The straight middle of a robot's upper arm joins two cast housings whose facing shoulders are 559 mm apart. Measured from the lower shoulder, the lower housing has a spigot of Ø108.4 × 59 mm with M5 threads every 30° at 9 mm, and again at 17 mm turned by 15°; the upper one has a spigot of Ø108.3 × 38 mm with eight M5 threads, 22.5° off the axes and 10 mm from its own shoulder. A spring and its Ø107 mm plate must fit inside, and are serviced by taking this part off the lower housing, while the upper joint is permanent; bending reaches 1.1 kNm, and 200 are built a year.

A round tube is stiff in every direction and leaves the inside free. Drawn 6061-T6 of Ø114.3 × 3.175 mm has a bore of Ø107.95, which passes the Ø107 plate without machining. It is sawn a little long, and only the ends are machined: faced square, to 559 mm over all, and bored to Ø108.5 in the same chucking.

The seats are 60 and 39 mm deep, 1 mm more than the spigots, so the tube meets the shoulders first. Below there is 0.1 mm of play, which 24 screws take up, and the joint comes apart again. Above there is 0.2 mm for adhesive, and eight screws back it up.

The weakest section is a lower row of twelve Ø5.5 holes, where the wall is 2.9 mm. The holes take 19% of the ring, so 1.1 kNm gives about 50 MPa. Anodising protects the bare tube.

The model, in build123d:

```python
"""Arm tube."""

from collections import namedtuple
from dataclasses import dataclass
from build123d import *

UPPER_ARM = 845
CLEARANCE = {2: 2.4, 2.5: 2.9, 3: 3.4, 4: 4.5, 5: 5.5, 6: 6.6, 8: 9, 10: 11, 12: 13.5, 16: 17.5}
HEAD = {2: 3.8, 2.5: 4.5, 3: 5.5, 4: 7, 5: 8.5, 6: 10, 8: 13, 10: 16, 12: 18}  # ISO 4762
HARD_WASHER = {3: (3.2, 8, 1.5), 5: (5.3, 12, 2), 6: (6.4, 14, 2), 12: (13, 24, 8)}
LEAD_IN = 0.4
WEB = 13  # wall between gear and motor: shaft seal, lip and front bearing
BALL_WIDTH = 7
RACE_LIP = 2
RING_WIDTH = 5.5
RING_GAP = 0.5
BRAKE_PLATE = 1.5
FLATS_PLAY = 0.16  # of the rotor shaft's flats, in wave generator and brake disc


@dataclass(frozen=True)
class Motor:
    """The fast end of a joint. Its z = 0 is the seat of the circular spline."""

    name: str
    bearing: str
    journal: float
    race: float  # outside of the ball bearings
    seat: float  # for wave generator and brake disc
    flats: float
    hub: float  # length of the wave generator's
    circlip: tuple  # DIN 471: groove, outside, thick
    snap_ring: tuple  # behind the rear bearing, likewise
    bore: float
    gland: tuple  # the lip seal between shaft and cable tube: outside, wide
    tail_bearing: str
    tail_race: float
    tube: float
    tube_wall: float
    spigot: float  # of the torque disc, in the cup
    eye: float  # in the sensor board
    stack: float
    winding: float  # end turns on each side of the stack
    shield: float
    screw: float
    brake: float
    brake_length: float
    brake_pcd: float
    brake_screw: float
    encoder: float
    board: float
    pillar_pcd: float
    pillar: float

    nose = property(lambda m: m.hub + 4)
    rotor_seat = property(lambda m: m.journal + 3)
    shaft_flats = property(lambda m: m.flats - FLATS_PLAY)
    ring_seat = property(lambda m: m.flats - 0.5)
    lip = property(lambda m: m.race - 2 * RACE_LIP)
    shim = property(lambda m: m.shield - BALL_WIDTH - BRAKE_PLATE)
    lead_radius = property(lambda m: m.brake / 2 + 2.5)
    stack_front = property(lambda m: -WEB - 1 - m.winding)
    end = property(lambda m: m.stack_front - m.stack - m.winding - 2)
    back = property(lambda m: m.end - m.shield)
    brake_back = property(lambda m: m.back - m.brake_length)
    tail = property(lambda m: m.brake_back - RING_GAP - RING_WIDTH)
    tube_tail = property(lambda m: m.tail - RING_GAP - RING_WIDTH)
    board_level = property(lambda m: m.back - m.pillar)


LARGE = Motor("large", "6807", journal=35, race=47, seat=34, flats=32, hub=17, circlip=(32.3, 40, 1.5), snap_ring=(34, 38.6, 1.5), bore=24,
              gland=(26, 4), tail_bearing="6704", tail_race=27, tube=20, tube_wall=1.2, spigot=30, eye=22,
              stack=28, winding=6, shield=10, screw=4, brake=72, brake_length=20, brake_pcd=63, brake_screw=4,
              encoder=46, board=100, pillar_pcd=91, pillar=35)
SMALL = Motor("small", "6804", journal=20, race=32, seat=19, flats=17.5, hub=10, circlip=(18, 23, 1.2), snap_ring=(19.2, 22.7, 1.2), bore=12.5,
              gland=(14, 3), tail_bearing="6700", tail_race=15, tube=10, tube_wall=0.9, spigot=15, eye=13,
              stack=22, winding=4, shield=9.5, screw=3, brake=44, brake_length=12, brake_pcd=38, brake_screw=2.5,
              encoder=26, board=68, pillar_pcd=60, pillar=27)
Stator = namedtuple("Stator", "motor bore barrel newton_metres watts amps grams rotor_grams brake holding")
STATORS = {115: Stator(LARGE, 76, 133, 5.4, 1300, 27, 1250, 560, "large", 6), 85: Stator(LARGE, 54, 103, 3.1, 650, 13.5, 690, 210, "elbow", 4),
           54: Stator(SMALL, 33, 67, 0.9, 240, 5, 220, 65, "small", 1)}


@dataclass(frozen=True)
class Gear:
    """The slow end of a joint. Its z = 0 is the output face of the torque disc."""

    size: int
    ratio: int
    stator: int
    outside: float  # crossed roller bearing
    race: float
    bore: float
    width: float
    mount_pcd: float
    output_pcd: float
    screw: float
    screws: int  # in the bearing's outer ring
    bolts: int  # to the next link
    disc: float
    thick: float
    spoke: float
    slit: float
    hub: float
    hub_pcd: float
    hub_screw: float
    cup: float
    length: float
    spline: float
    spline_pcd: float
    spline_width: float
    spline_screws: int
    pilot: float
    flange: float
    rated: float
    peak: float

    motor = property(lambda g: STATORS[g.stator].motor)
    recess = property(lambda g: g.output_pcd - 2 * g.screw)
    passage = property(lambda g: g.recess - 3)  # bore of the flange that is bolted on
    land = property(lambda g: g.output_pcd + HARD_WASHER[g.screw][1] + 2)  # its raised seat for the washers
    lug_pcd = property(lambda g: g.recess - 7)
    register = property(lambda g: g.disc - 2)  # the recess in the bearing's inner ring that centres the disc
    seal = property(lambda g: (g.hub_pcd + g.hub_screw + 1.5, g.output_pcd - g.screw - 1))  # the steps in cup and inner ring for the grease seal
    pin_depth = property(lambda g: g.thick - 3)  # of the dowel and the diamond pin, in the disc
    face = property(lambda g: -g.thick - g.width)
    ledge = property(lambda g: g.face - g.flange)
    web = property(lambda g: -g.thick - g.length)
    ring = property(lambda g: 2 * g.screw + 4)  # thickness of the ledge in the casting


GEARS = {
    40: Gear(40, 160, 115, outside=170, race=140, bore=108, width=24, mount_pcd=158, output_pcd=122, screw=6, screws=12, bolts=12,
             disc=135, thick=18, spoke=26, slit=7, hub=68, hub_pcd=50, hub_screw=8, cup=103, length=48,
             spline=135, spline_pcd=120, spline_width=17, spline_screws=12, pilot=146, flange=8, rated=586, peak=841),
    32: Gear(32, 120, 85, outside=142, race=116, bore=88, width=20, mount_pcd=132, output_pcd=100, screw=5, screws=12, bolts=8,
             disc=112, thick=15, spoke=21, slit=5.5, hub=56, hub_pcd=42, hub_screw=6, cup=82, length=40,
             spline=110, spline_pcd=100, spline_width=14, spline_screws=12, pilot=122, flange=7, rated=279, peak=459),
    # This bearing takes nine tenths of J3's torque as tilt: 413 N m at its peak, 432 N m under its brake.
    25: Gear(25, 100, 54, outside=122, race=100, bore=68, width=21, mount_pcd=114, output_pcd=77, screw=4, screws=16, bolts=12,
             disc=86, thick=13, spoke=15, slit=4, hub=42, hub_pcd=30, hub_screw=5, cup=64, length=36,
             spline=85, spline_pcd=75, spline_width=10, spline_screws=16, pilot=94, flange=14, rated=67, peak=120),
    20: Gear(20, 100, 54, outside=90, race=72, bore=54, width=14, mount_pcd=84, output_pcd=62, screw=3, screws=8, bolts=8,
             disc=70, thick=12, spoke=12, slit=4, hub=35, hub_pcd=24, hub_screw=4, cup=51, length=26,
             spline=70, spline_pcd=62, spline_width=7.5, spline_screws=12, pilot=78, flange=5, rated=64, peak=107),
    17: Gear(17, 100, 54, outside=80, race=62, bore=47, width=14, mount_pcd=74, output_pcd=54, screw=3, screws=8, bolts=8,
             disc=61, thick=12, spoke=11, slit=4, hub=33, hub_pcd=23, hub_screw=4, cup=44, length=26,
             spline=60, spline_pcd=54, spline_width=6.5, spline_screws=12, pilot=68, flange=5, rated=51, peak=70),
}
STEP = 12  # the seat of a collar on its branch
TUBE, TUBE_WALL, SPIGOT_BORE = 114.3, 3.175, 92
TUBE_SEAT = 108.5


@dataclass(frozen=True)
class Pod:
    """A housing: a barrel along Z with its mouth at +z, and a branch along +Y."""

    rows: tuple  # barrel: z, diameter, shift in y, slant
    edge: float  # radius round its closed end
    branch: tuple  # y, diameter
    blend: float
    room: tuple  # inside the branch: y, diameter
    seam: tuple  # between casting and cover: y, z
    rim: tuple  # where the casting ends under the cover: y, z
    barrel: tuple  # under the cover: outside, inside, front end
    screws: tuple  # of the cover: z, angle
    drive: int = 0  # size of the gear inside
    output: float = 0  # z of its output face
    recess: float = 0
    bolted_to: int = 0  # size of the gear that carries the branch
    collar: tuple = ()  # y, diameter
    open_ledge: bool = False  # the branch opens in front of the ledge too

    mouth = property(lambda p: p.rows[0][0])
    draw = property(lambda p: p.rows[-1][3])  # the cover comes off square to its slanted end
    gear = property(lambda p: GEARS[p.drive])
    ledge = property(lambda p: p.output + p.gear.ledge)
    shoulder = property(lambda p: p.branch[-1][0])
    step = property(lambda p: p.branch[-1][1] - (10 if p.drive < 25 else 8))
    end = property(lambda p: p.room[-1][0])


SHOULDER = Pod(rows=((83, 199, 0, 0), (10, 205, 0, 0), (-80, 198, 0, 3), (-134, 168, 0, 9), (-168, 102, 3, 12)), edge=12,
               branch=((0, 174), (100, 172), (154, 147)), blend=8, room=((0, 156), (100, 153), (146, 139), (160, SPIGOT_BORE), (225, SPIGOT_BORE)),
               seam=((-58, 100), (14, -96), (140, -127)), rim=((-120, -78), (120, -131)), barrel=(192, 176, 79),
               screws=((-58, 190), (-58, 270), (-58, 350)), drive=40, output=40, recess=183,
               collar=((154, 147), (178, 138), (193, 121)), open_ledge=True)
ELBOW = Pod(rows=((92, 151, 0, 0), (30, 156, 0, 0), (-30, 149, 0, 3), (-74, 126, 0, 11), (-101, 78, 1, 17)), edge=10,
            branch=((0, 141), (70, 142), (108, 139)), blend=6, room=((0, 122), (98, 124), (112, SPIGOT_BORE), (158, SPIGOT_BORE)),
            seam=((-32, 110), (14, -79), (120, -84)), rim=((-100, -14), (0, -40), (60, -88), (100, -88)), barrel=(145, 131, 61),
            screws=((-10, 198), (-10, 342)), drive=32, output=103, recess=143,
            collar=((108, 139), (132, 134), (148, 121)))
LOW = (Align.CENTER, Align.CENTER, Align.MIN)
FLIP = Rot(180, 0, 0)
Holes = namedtuple("Holes", "places d depth blind thread pitch thread_depth cbore cbore_depth csk reamed", defaults=(False, 0, 0, 0, 0, 0, 0, False))


def radial(diameter, angles, z):
    """Places on a round face, facing outward."""
    return [Rot(0, 0, angle) * Pos(diameter / 2, 0, z) * Rot(0, 90, 0) for angle in angles]


def within(frame, places, lift=0):
    return [frame * place * Pos(0, 0, lift) for place in places]


def passing(places, m, depth, sunk=0, countersunk=False):
    return Holes(places, CLEARANCE[m], depth, cbore=HEAD[m] + 0.5 if sunk else 0, cbore_depth=sunk, csk=2.24 * m + 0.4 if countersunk else 0)


def outline(points, plane=Plane.XY, radius=0):
    with BuildSketch(plane) as sketch:
        with BuildLine():
            Polyline(*points, close=True)
        make_face()
        if radius:
            fillet(sketch.vertices(), radius)
    return sketch.sketch


def half_section(points, plane=Plane.XZ):
    """The sketch that a piece is revolved from: (diameter, z)."""
    return outline([(d / 2, z) for d, z in points], plane)


def drill(*groups):
    """Cuts holes into the piece that is being built. Threads are plain, at the major diameter."""
    for h in groups:
        wall = [(h.d, 0)]
        if h.thread:
            wall = [(h.thread, 0), (h.thread, -h.thread_depth)] + [(h.d, -h.thread_depth)] * (h.depth > h.thread_depth)
        elif h.cbore:
            wall = [(h.cbore, 0), (h.cbore, -h.cbore_depth), (h.d, -h.cbore_depth)]
        elif h.csk:
            wall = [(h.csk + 1, 0.5), (h.d, (h.d - h.csk) / 2)]
        floor = [(h.d, -h.depth)] * (h.depth > h.thread_depth) + [(0, -h.depth - 0.3 * h.d * h.blind)]
        tool = Solid.revolve(half_section([(0, wall[0][1]), *wall, *floor]).face(), 360, Axis.Z)
        with Locations(*h.places):
            add(tool, mode=Mode.SUBTRACT)


def tube_screws(pod, diameter, start=0):
    """From the tube's end. At the lower housing, where it comes off for the spring's service, two rows draw it down on the spigot, and leave no play."""
    if pod is ELBOW:
        return radial(diameter, [22.5 + 45 * k for k in range(8)], start + 10)
    return radial(diameter, range(0, 360, 30), start + 9) + radial(diameter, range(15, 360, 30), start + 17)


TUBE_START = SHOULDER.shoulder + STEP
TUBE_LENGTH = UPPER_ARM - ELBOW.shoulder - STEP - TUBE_START
TUBE_ENDS = {SHOULDER: Pos(), ELBOW: Pos(0, 0, TUBE_LENGTH) * FLIP}  # z into the tube


def tube_seat_depth(pod):
    return pod.end - pod.shoulder - STEP + 1


def arm_tube_holes(pod):
    return passing(within(TUBE_ENDS[pod], tube_screws(pod, TUBE)), 5, TUBE_WALL + 1)


with BuildPart() as tube:
    Cylinder(TUBE / 2, TUBE_LENGTH, align=LOW)
    Hole(TUBE / 2 - TUBE_WALL)
    for pod, end in TUBE_ENDS.items():
        seat = [(0, 0), (TUBE_SEAT + 2 * LEAD_IN, 0), (TUBE_SEAT, LEAD_IN), (TUBE_SEAT, tube_seat_depth(pod)), (0, tube_seat_depth(pod))]
        revolve(end * half_section(seat), Axis.Z, mode=Mode.SUBTRACT)
        drill(arm_tube_holes(pod))

result = tube.part
```
